- Fixed body of a cabinet door's swing handle. It carries the spindle, houses the folded lever and gives its lock a catch.
- Datum: spindle axis on the door's outer face; y up, z outward.
- Spindle: 9.95 across, with a 22 collar resting at z 3.
- Lever: hub radius 14, shaft 19 wide reaching to y −123, with radii of 8 in the corners between them. Folded, it lies from z 12 to 24. It swings out 30°, turns 90°, and must find its place again when pushed back.
- Key cylinder in the lever at y −108: its cam is 4 wide, reaches 5.5 from its axis and lies at z 6.8 to 8.8. Locked, it points sideways.
- M4 screws from inside the door at y 28, −28 and −80 reach 6 into the seat.
- Load: 150 N pulling on the locked lever's tip.
- The door's edge is 18 from the axis. Splashing water.
- 300 a year.

Bearing, trough and lock catch must line up, so all are cut in one block of aluminium, milled from front and back. At 300 a year that avoids a casting die. It is powder coated with the fits masked.

- **Width 32:** it keeps 2 from the door's edge.
- **Hub room:** 31 across, 1.5 clear of the hub. In a 32 body its side walls would be 0.5 thick, so the sides are open there. The floor, 3 thick, holds the 10 bearing and seats the collar.
- **Trough:** 20 wide for the 19 shaft, with a 1.5 chamfer that leads the lever in. Where it leaves the hub room, both corners are cut back by 1 at a slope of 1 in 2, down to the trough's floor. Sharp corners would touch the lever's radii of 8, which reach 10.01 from the middle as they pass, about 18° out, and paint would make them bind. Cut back, they leave 0.3 before paint.
- **Lock:** the cam passes an upright slot, 5 × 17, and turns behind a 3 web. It bears there on about 12 mm², so 150 × 123 / 108 = 171 N makes 14 MPa.
- **Threads:** blind, drilled 9.2 deep, which leaves 2.8 under the trough and no way through for water.

A cowl above the hub rises level with the folded lever.

The part in build123d (millimetres):

```python
"""Handle seat."""

import math
from build123d import *

PITCH = {4: 0.7, 5: 0.8, 6: 1, 12: 1.75}


def row(count, pitch, middle=0):
    return [middle + (k - (count - 1) / 2) * pitch for k in range(count)]


def along_y(places):
    return [(0, y) for y in places]


SEAT_W, SEAT_TOP, SEAT_FOOT, SEAT_H, SEAT_FLOOR = 32, 63, -133, 17, 3
HUB_R, LEVER_W, LEVER_L, LEVER_T, PIVOT_H = 14, 19, 123, 12, 18
COWL_ROOT, COWL_CREST, COWL_TIP, COWL_EDGE, SEAT_R = 12.5, 32, 8, 3, 4
HUB_ROOM = 2 * HUB_R + 3
HUB_GAP = -HUB_R / 2
TROUGH_W = LEVER_W + 1
TROUGH_L = LEVER_L + 1
TROUGH_R = 3.5
LEVER_BACK, LEVER_FACE = PIVOT_H - LEVER_T / 2, PIVOT_H + LEVER_T / 2
TROUGH_LEAD = 1.5  # a chamfer that leads the lever in when it comes back a little to one side
MOUTH_CUT = 1  # how far the corners between hub room and trough are cut back, to pass the radii between the lever's hub and shaft
SPINDLE_D = 10
KEY_Y = -108
KEY_CATCH = 9
KEY_ROOM = 20
KEY_SLOT = (5, 17)
CASE_SCREW_Y = row(2, 56)
SEAT_SCREW_Y = -80
SEAT_SCREWS, SEAT_THREAD, SEAT_DRILL = along_y((*CASE_SCREW_Y, SEAT_SCREW_Y)), 7.6, 9.2


def block(x0, x1, y0, y1, z0, z1, mode=Mode.ADD):
    with Locations(((x0 + x1) / 2, (y0 + y1) / 2, (z0 + z1) / 2)):
        Box(abs(x1 - x0), abs(y1 - y0), abs(z1 - z0), mode=mode)


def prism(sketch, start, end, plane=Plane.XY, mode=Mode.ADD, taper=0):
    """Extrudes a sketch along the plane's normal, from start to end."""
    extrude(plane.offset(start) * sketch, abs(end - start), dir=plane.z_dir * math.copysign(1, end - start), taper=taper, mode=mode)


def pads(width, height, start, end, at=((0, 0),), radius=0, plane=Plane.XY, mode=Mode.ADD):
    with BuildSketch() as s:
        with Locations(*at):
            if radius:
                RectangleRounded(width, height, radius)
            else:
                Rectangle(width, height)
    prism(s.sketch, start, end, plane, mode)


def pockets(*sizes, **words):
    pads(*sizes, **words, mode=Mode.SUBTRACT)


def bosses(d, start, end, at=((0, 0),), plane=Plane.XY, mode=Mode.ADD):
    with BuildSketch() as s:
        with Locations(*at):
            Circle(d / 2)
    prism(s.sketch, start, end, plane, mode)


def holes(*sizes, **words):
    bosses(*sizes, **words, mode=Mode.SUBTRACT)


def slots(length, width, start, end, at, angle=0, plane=Plane.XY):
    with BuildSketch() as s:
        with Locations(*at):
            SlotOverall(length, width, rotation=angle)
    prism(s.sketch, start, end, plane, Mode.SUBTRACT)


with BuildPart() as p:
    with BuildSketch(Plane.YZ):
        with BuildLine():
            Polyline((SEAT_TOP, COWL_TIP), (SEAT_TOP, 0), (COWL_ROOT, 0), (COWL_ROOT, LEVER_FACE), (COWL_CREST, LEVER_FACE))
            TangentArc((COWL_CREST, LEVER_FACE), (SEAT_TOP, COWL_TIP), tangent=(1, 0))
        make_face()
    extrude(amount=SEAT_W / 2, both=True)
    fillet([e for e in p.edges() if abs(e.center().X) > 1 and min(v.Z for v in e.vertices()) > 1], COWL_EDGE)
    pads(SEAT_W, 2 * COWL_ROOT - SEAT_FOOT, 0, SEAT_H, [(0, COWL_ROOT + SEAT_FOOT / 2)], radius=SEAT_R)
    # room for the lever: its hub turns in a round, its shaft folds into a trough
    holes(HUB_ROOM, SEAT_FLOOR, LEVER_FACE)
    block(-SEAT_W / 2, SEAT_W / 2, HUB_GAP, COWL_ROOT, SEAT_FLOOR, LEVER_FACE, Mode.SUBTRACT)
    pockets(TROUGH_W, TROUGH_L, LEVER_BACK, LEVER_FACE, [(0, -TROUGH_L / 2)], radius=TROUGH_R)
    # the trough's mouth widens toward the hub room, by 1 in 2 on each side
    mouth = -math.sqrt(HUB_ROOM ** 2 - TROUGH_W ** 2) / 2 - MOUTH_CUT
    narrow, wide = TROUGH_W / 2 - MOUTH_CUT / 2, TROUGH_W / 2 + 1.5 * MOUTH_CUT
    with BuildSketch(Plane.XY.offset(LEVER_BACK)):
        Polygon((-narrow, mouth - MOUTH_CUT), (narrow, mouth - MOUTH_CUT), (wide, mouth + 3 * MOUTH_CUT), (-wide, mouth + 3 * MOUTH_CUT), align=None)
    extrude(amount=LEVER_FACE - LEVER_BACK, mode=Mode.SUBTRACT)
    with BuildPart(mode=Mode.SUBTRACT) as lead:
        pads(TROUGH_W + 2 * TROUGH_LEAD, TROUGH_L + 2 * TROUGH_LEAD, SEAT_H - TROUGH_LEAD, LEVER_FACE, [(0, -TROUGH_L / 2)], radius=TROUGH_R + TROUGH_LEAD)
        chamfer(lead.edges().group_by(Axis.Z)[0], TROUGH_LEAD)
    holes(SPINDLE_D, 0, SEAT_FLOOR)
    # the key's cam passes a slot and turns behind it
    slots(*KEY_SLOT[::-1], 0, LEVER_BACK, [(0, KEY_Y)], 90)
    holes(KEY_ROOM, 0, KEY_CATCH, [(0, KEY_Y)])
    holes(4, 0, SEAT_THREAD, SEAT_SCREWS)
    holes(4 - PITCH[4], 0, SEAT_DRILL, SEAT_SCREWS)

result = p.part
```
